On top of a robot's forearm, customers plug in their own sensors. We need the piece that carries the socket and closes the opening round it.

Take the socket's centre as datum. The socket is a sealed M16 panel type with a 20 mm hexagon outside and a 20 mm nut inside. The casting offers a flat, sunk seat, 54 mm square with 5 mm corners. In it are a 34 mm opening and four M3 threads at x and y ±19.5. A 1 mm rubber gasket lies on the seat and is to be squeezed by a fifth.

Expect steam, spilt milk, daily wiping and a push of 100 N when someone plugs in. The piece must come off with the socket still on it. 300 a year.

Plugging scrapes the surface and milk wets it, so paint would soon chip. Stainless 304 stays clean bare. The piece is flat, so it is cut by laser and tumbled to take the edges off.

A 50 mm square with 4 mm corners lies on the gasket, 2 mm inside the edge of the 54 mm seat all round, and covers the opening by 8 mm a side. The middle hole is 16.2 mm for the socket's thread. Four 3.4 mm holes match the M3 threads and press the gasket near its corners.

At 1.5 mm thick it bears the plugging force. Taken as a strip across the 34 mm opening, 100 N gives 850 N mm. On the 33.8 mm of width left beside the socket hole that is 67 MPa, well below this steel's yield.

The part in build123d (millimetres):

```python
"""Socket plate."""

import math
from bisect import bisect
from functools import cache, partial
from itertools import accumulate
from typing import NamedTuple
from build123d import *

shoulder_x, shoulder_rise = 40, 160  # J2 ahead of J1, and above the turret's foot
turret_z = 250  # the base is sunk into the worktop
link_length = 420
elbow_rise = 43
forearm_length = 408
lean, dip, tool_dip = 39, 8, 45  # link arm back from upright; forearm and tool axis below level
draft = math.tan(math.radians(1.5))
gasket, gasket_gap = 1, 0.8  # as cut, and squeezed
pitch = {3: 0.5, 4: 0.7, 5: 0.8, 6: 1, 8: 1.25, 10: 1.5, 12: 1.75}
clear = {3: 3.4, 4: 4.5, 5: 5.5, 6: 6.6, 8: 9, 10: 11}
TOP = Plane.XY
REAR = Plane((0, 0, 0), x_dir=(0, -1, 0), z_dir=(-1, 0, 0))


def polar(r, angle, at=(0, 0)):
    return at[0] + r * math.cos(math.radians(angle)), at[1] + r * math.sin(math.radians(angle))


def corners(x, y, at=(0, 0)):
    return [(at[0] + i * x, at[1] + j * y) for i, j in ((1, 1), (-1, 1), (-1, -1), (1, -1))]


class Bolts(NamedTuple):
    """A circle of screws, set half a pitch off the x axis."""

    count: int
    m: int
    circle: float

    def spots(self, at=(0, 0)):
        return [polar(self.circle / 2, (k + 0.5) * 360 / self.count, at) for k in range(self.count)]


class Servo(NamedTuple):
    """AC servo motor with brake and absolute encoder; lengths run back from its mounting face."""

    name: str
    frame: float
    flange: float
    stator_end: float
    brake_d: float
    brake_end: float
    encoder_d: float
    length: float
    pilot: float
    shaft_d: float
    shaft: float
    bolts: Bolts
    grams: int

    def spots(self, at=(0, 0)):
        return Bolts(4, self.bolts.m, self.bolts.circle).spots(at)[:: 4 // self.bolts.count]


big_motor = Servo("750 W", 80, 10, 68, 70, 100, 56, 130, 70, 19, 35, Bolts(4, 6, 90), 2900)
mid_motor = Servo("400 W", 60, 8, 66, 54, 94, 44, 120, 50, 14, 30, Bolts(4, 5, 70), 1600)
small_motor = Servo("100 W", 40, 5, 50, 37, 74, 34, 96, 30, 8, 25, Bolts(2, 4, 46), 620)
j1_plate = (80, 110, 6)
j1_plate_spots = corners(28, 47.5)
lid_size, lid_x = (112, 134), -189
lid_spots = corners(50, 62, (lid_x, 0))
panel_size = (120, 160)
panel_x = 280.5
panel_z = 100
panel_spots = [*corners(54, 73), (54, 0), (-54, 0)]
sole_d = 156
sole_way = 130
sole_thick = 3
sole_bolts = Bolts(4, 4, 144)
link_round = [(0, 0, 80), (175, -195, -180), (258, -215, -200), (link_length, 0, 66), (265, -138, 250), (190, -488, 600)]
link_spots = [(59, -47), (191, -7.5), (362, -35), (406.5, 67.5), (190, 104.5), (47, 87)]
j3_plate = (100, 70, 6)
j3_plate_spots = corners(40, 24)
clamp_hole = 9
clamp_feet = 10
cap_x = -62
cap_rows = [(-137, -28, 26, 22, 2.8), (-134, -42, 47, 36, 3.1), (-126, -53, 66, 46, 3.4), (-110, -60, 85, 52.5, 3.8),
            (-86, -63.5, 105, 55.5, 4), (cap_x - gasket_gap, -65, 118, 57, 4)]
cap_spots = corners(40, 74, (0, 26.5))
eye_spots = [(14, 28), (14, -28)]
small_plate, small_plate_spots = (44, 68, 4), [(0, 28), (0, -28)]
fore_cover_round = [(0, 0, 40), (-125, -699, 750), (-218, -49, 100), (-276, 0, 28), (-218, 49, 100), (-125, 699, 750)]
fore_spots = [(x, k * z) for x, z in ((-24, 39), (-134, 45.5)) for k in (1, -1)] + [(-298, 0)]
socket_size = 50
socket_spots = corners(19.5, 19.5)
adapter_to = 90
lid_finger_high = 28


class Holes(NamedTuple):
    """Holes of one size. kind: drill, tap, ream or sink (flat floor); a blind one ends in the drill's point."""

    name: str
    kind: str
    spots: list
    d: float
    top: float
    floor: float
    blind: bool = False

    @property
    def drill(self):
        return {"tap": round(self.d - pitch.get(self.d, 0), 1), "ream": self.d - 0.2}.get(self.kind, self.d)

    @property
    def drilled_to(self):
        return self.floor - {"tap": 2 * pitch.get(self.d, 0), "ream": 1}.get(self.kind, 0)

    @property
    def point(self):
        return self.drill / 2 * math.tan(math.radians(20))

    def solids(self):
        r = self.d / 2
        end = [(0, self.drilled_to - self.point), (self.drill / 2, self.drilled_to), (self.drill / 2, self.floor)] if self.blind else [(0, self.floor)]
        hole = spun(list(dict.fromkeys([*end, (r, self.floor), (r, self.top), (0, self.top)])))
        return [Pos(*spot) * hole for spot in self.spots]


def machine(cuts):
    """Takes the features of each side off the part that is being built."""
    for side, features in cuts:
        for feature in features:
            add([side * solid for solid in feature.solids()], mode=Mode.SUBTRACT)


def spun(points):
    """A solid of revolution about z, from (radius, z)."""
    return Solid.revolve(Face(Wire.make_polygon([(r, 0, z) for r, z in points])), 360, Axis.Z)


def oblong(size, r, at=(0, 0)):
    """The circles that a rectangle, or a slot along x, is stretched over."""
    return [(*spot, r) for spot in dict.fromkeys(corners(size[0] / 2 - r, size[1] / 2 - r, at))]


def tangents(circles, inset=0.0):
    """The straight runs of a line that is stretched anticlockwise over circles (x, y, r); a negative r is a hollow."""
    rounds, runs = [(Vector(x, y), r - inset) for x, y, r in circles], []
    for (a, p), (b, q) in zip(rounds, rounds[1:] + rounds[:1]):
        out = (b - a).normalized().rotate(Axis.Z, -math.degrees(math.acos((p - q) / (b - a).length)))
        runs.append((a + out * p, b + out * q))
    return runs


def outline(circles, inset=0.0, z=0.0):
    runs, edges = tangents(circles, inset), []
    for (a, b), (c, _) in zip(runs, runs[1:] + runs[:1]):
        edges += [Edge.make_line(a, b), Edge.make_tangent_arc(b, b - a, c)]
    return Pos(0, 0, z) * Wire(edges)


def section(x, y0, y1, half, fullness):
    """A superellipse across x, with draft both ways from z = 0: fullness 2 is an ellipse, 4 nearly square."""
    y, wide, edges = (y0 + y1) / 2, (y1 - y0) / 2, []
    slope = draft * half * min(fullness - 2, 1)
    turns = [k * math.pi / 400 for k in range(401)]
    rise = [math.sin(t) ** (2 / fullness) if 0 < k < 400 else 0 for k, t in enumerate(turns)]
    for high in (half, -half):
        fine = [Vector(x, y + (wide - slope * r) * math.copysign(abs(math.cos(t)) ** (2 / fullness), math.cos(t)), high * r) for t, r in zip(turns, rise)]
        run = [0, *accumulate((b - a).length for a, b in zip(fine, fine[1:]))]
        spots = [(bisect(run, s := run[-1] * k / 16) - 1, s) for k in range(1, 16)]
        points = [fine[0], *(fine[i] + (fine[i + 1] - fine[i]) * ((s - run[i]) / (run[i + 1] - run[i])) for i, s in spots), fine[-1]]
        ways = [Vector(0, -slope, way * high).normalized() * (run[-1] / 16) for way in (1, -1)]
        edges.append(Edge.make_spline(points, ways, parameters=list(range(17)), scale=False))
    return Wire(edges)


def moved(spots, at):
    return [(at[0] + x, at[1] + y) for x, y in spots]


cap_face = cap_x - gasket_gap
CAP = Plane((0, 0, cap_face), x_dir=(0, 0, -1), z_dir=(1, 0, 0))
lid_pad = (24, lid_finger_high - 2, 2)


def plate_sketch(size, r, holes=(), slots=(), windows=()):
    """holes, slots: (diameter, spots); a slot gives 2 each way along x."""
    with BuildSketch() as sketch:
        RectangleRounded(*size, r) if r else Circle(size / 2)
        for d, spots in holes:
            with Locations(*spots):
                Circle(d / 2, mode=Mode.SUBTRACT)
        for d, spots in slots:
            with Locations(*spots):
                SlotOverall(d + 4, d, mode=Mode.SUBTRACT)
        for circles in windows:
            add(Face(outline(circles)), mode=Mode.SUBTRACT)
    return sketch.sketch


def sheet_piece(sketch, thick, holes=()):
    with BuildPart() as part:
        extrude(sketch, thick, dir=(0, 0, 1))
        machine([(TOP, holes)])
    return part.part


def motor_plate(motor, size, r, m, spots):
    """The flat, its thickness and its drilled holes."""
    return (plate_sketch(size[:2], r, [(motor.pilot + 0.3, [(0, 0)])], [(clear[m], spots)]), size[2],
            [Holes("motor screws", "tap", motor.spots(), motor.bolts.m, size[2], 0)])


lid_thick, panel_thick, socket_thick = 3, 4, 1.5
lid_foam, lid_spacer = 1.5, (4, 8, 1)  # the lid is screwed down on four spacers, which leave its foam squeezed by a third
sole_clamp_at = (0, -44)
sole_clamp_spots = moved([(-clamp_hole, clamp_feet), (-clamp_hole, -clamp_feet)], sole_clamp_at)
plug_at, plug_cutout, plug_depth = (27, 0), (35, 86), 24  # size 16B bulkhead housing, upright
plug_bolts = corners(16, 51.5, plug_at)
inlet_at, earth_at, release_at, board_at, cell_spots = (-17, -20), (-2, -20), (-37, -20), (-21, 30), [(-35, -48), (-8, -48)]
board_thick = 1.6
board_spots = corners(20, 28)
board_lift = 8
cell_floor = -34
board_plugs = {"J1": (9, 26), "J2": (-13, 26), "J3": (-13, -7), "BT1": (-12, -26), "BT2": (0, -26), "J4": (11, -16)}  # pin 1 of each header
bent_thick = 1.5
grommet = (24, 28, 32)


def eye_sketch():
    with BuildSketch() as sketch:
        add(Face(outline([(0, 0, grommet[1] / 2 + 4), *((*spot, 4.5) for spot in eye_spots[::-1])])))
        Circle(grommet[1] / 2, mode=Mode.SUBTRACT)
        with Locations(*eye_spots):
            Circle(clear[4] / 2, mode=Mode.SUBTRACT)
    return sketch.sketch


def gasket_sketch(edge, width, spots, m):
    """edge(inset) gives the outline of the cover."""
    with BuildSketch() as sketch:
        add(Face(edge(0.3)))
        opening = Face(edge(width + 1.5)) - [Pos(*spot) * Face(Wire.make_circle(clear[m] / 2 + 4.7)) for spot in spots]
        add(Face(opening.faces().sort_by(SortBy.AREA)[-1].outer_wire().offset_2d(1.5)), mode=Mode.SUBTRACT)
        with Locations(*spots):
            Circle(clear[m] / 2, mode=Mode.SUBTRACT)
    return sketch.sketch


def lid_gasket_sketch():
    """A frame that runs inside the four spacers, which locate it."""
    spots, r = moved(lid_spots, (-lid_x, 0)), lid_spacer[1] / 2
    with BuildSketch() as sketch:
        Rectangle(*lid_size)
        RectangleRounded(lid_size[0] - 16, lid_size[1] - 16, 14, mode=Mode.SUBTRACT)
        with Locations(*[(x + math.copysign(r, x), y + math.copysign(r, y)) for x, y in spots]):
            RectangleRounded(4 * r, 4 * r, r, mode=Mode.SUBTRACT)
    return sketch.sketch


def cap_edge(inset):
    along, bottom, top, half, fullness = cap_rows[-1]
    return CAP * section(along, bottom + inset, top - inset, half - inset, fullness)


flats = {  # the flat, its thickness, and what is drilled after cutting
    "J1 motor plate": lambda: motor_plate(big_motor, j1_plate, 9, 6, j1_plate_spots),
    "J3 motor plate": lambda: motor_plate(mid_motor, j3_plate, 6, 5, j3_plate_spots),
    "Small motor plate": lambda: motor_plate(small_motor, small_plate, 6, 4, small_plate_spots),
    "Sole plate": lambda: (plate_sketch(sole_d - 1, 0, [(clear[4], sole_bolts.spots())]), sole_thick,
                           [Holes("bracket screws", "tap", sole_clamp_spots, 3, sole_thick, 0)]),
    "Motor lid": lambda: (plate_sketch(lid_size, 6, [(clear[4], moved(lid_spots, (-lid_x, 0)))]), lid_thick, []),
    "Connector plate": lambda: (plate_sketch(panel_size, 10, [(clear[4], panel_spots), (12.2, [release_at, inlet_at]), (20.2, cell_spots)], windows=[oblong(plug_cutout, 3, plug_at)]), panel_thick, [
        Holes("connector screws and earth", "tap", [*plug_bolts, earth_at], 4, panel_thick, 0),
        Holes("board pillars", "tap", moved(board_spots, board_at), 3, panel_thick, 0)]),
    "Cable eye": lambda: (eye_sketch(), bent_thick, []),
    "Socket plate": lambda: (plate_sketch((socket_size, socket_size), 4, [(clear[3], socket_spots), (16.2, [(0, 0)])]), socket_thick, []),
    "Socket gasket": lambda: (plate_sketch((socket_size + 3, socket_size + 3), 5, [(clear[3], socket_spots), (34, [(0, 0)])]), gasket, []),
    "Lid gasket": lambda: (lid_gasket_sketch(), lid_foam, []),
    "Sole gasket": lambda: (plate_sketch(sole_d - 1, 0, [(clear[4], sole_bolts.spots()), (sole_way, [(0, 0)])]), gasket, []),
    "Panel gasket": lambda: (gasket_sketch(partial(outline, oblong(panel_size, 10)), 9, panel_spots, 4), gasket, []),
    "Link gasket": lambda: (gasket_sketch(partial(outline, link_round), 6, link_spots, 4), gasket, []),
    "Forearm gasket": lambda: (gasket_sketch(partial(outline, fore_cover_round), 4.5, fore_spots, 3), gasket, []),
    "Cap gasket": lambda: (gasket_sketch(cap_edge, 6, cap_spots, 4), gasket, []),
    "Lid pad": lambda: (plate_sketch(lid_pad[:2], 2), lid_pad[2], []),
}


@cache
def make_socket_plate():
    return sheet_piece(*flats["Socket plate"]())


base_at, turret_at = Location(), Pos(0, 0, turret_z)
link_at = turret_at * Pos(shoulder_x, 0, shoulder_rise) * Rot(0, -90 - lean, 0)
elbow_at = link_at * Pos(link_length, 0, 0) * Rot(0, 90 + lean + dip, 0)
fore_at = elbow_at * Pos(forearm_length, 0, elbow_rise)
wrist_at = fore_at * Rot(0, tool_dip - dip, 0)
hand_at = wrist_at * Pos(adapter_to, 0, 0) * Rot(0, -tool_dip, 0)


def on(frame, side=TOP, z=0, at=(0, 0), turn=0):
    """A place on one side of a link, with its z outward."""
    return frame * side.location * Pos(*at, z) * Rot(0, 0, turn)


def spot_of(frame, *point):
    return [round(v, 3) for v in (frame * Pos(*point)).position]


def way_of(frame, way=(0, 0, 1)):
    return [round(v, 5) for v in ((frame * Pos(*way)).position - frame.position).normalized()]


UP, DOWN = (0, 0, 1), (0, 0, -1)
panel_in = on(base_at, REAR, panel_x + gasket_gap, (0, panel_z))
frames = {"base": base_at, "turret": turret_at, "link": link_at, "elbow": elbow_at, "forearm": fore_at, "wrist": wrist_at, "tool": hand_at}


def at(body, point, heading):
    return [body, spot_of(frames[body], *point), way_of(frames[body], tuple(heading))]


def bent(*stations):
    """The stations, and one more in the middle of each round bend between them."""
    run = [stations[0]]
    for before, after in zip(stations, stations[1:]):
        body, a, p, b, q = after[0], *map(Vector, before[1:] + after[1:])
        turn = p.get_angle(q)
        reach = (b - a).length / math.cos(math.radians(turn / 4)) ** 2
        middle, way = (a + b) / 2 + (p - q) * reach / 8, (b - a) * 1.5 - (p + q) * reach / 4
        run += [[body, spot_of(base_at, *middle), way_of(base_at, way)]] * (turn > 40) + [after]
    return run


def cable(d, finish, *through):
    cables.append({"d": d, "finish": finish, "through": bent(*through)})


cables = []


def behind_panel(x, y, depth, heading):
    return ["base", spot_of(panel_in, x, y, -depth), way_of(panel_in, heading)]


def header(reference):
    x, y = board_plugs[reference]
    return board_at[0] - x - 1.25, board_at[1] + y, board_lift + board_thick + 6


pin_x, pin_z, holder_z = plug_at[0] - 12, plug_depth - panel_thick, 4 - cell_floor - panel_thick
for d, finish, start, end, bow in (
        (2.5, "grey rubber", (pin_x + 16, 38, pin_z), header("J1"), 34), (3.5, "grey rubber", (pin_x, 22, pin_z), header("J3"), 31), (2.5, "grey rubber", (pin_x, 10, pin_z), header("J4"), 34),
        (3.5, "grey rubber", (*release_at, 20 - panel_thick), header("J2"), 46),
        (2, "red plastic", (*cell_spots[1], holder_z), header("BT1"), 48), (2, "red plastic", (*cell_spots[0], holder_z), header("BT2"), 51),
        (2.5, "green plastic", (plug_at[0] + 4, -8, pin_z), (*earth_at, 5.5), 31)):
    across = Vector(*end[:2]) - Vector(*start[:2])
    cable(d, finish, behind_panel(*start, DOWN), behind_panel(start[0] + across.X / 2, start[1] + across.Y / 2, bow, tuple(across)), behind_panel(*end, UP))

result = make_socket_plate()
```
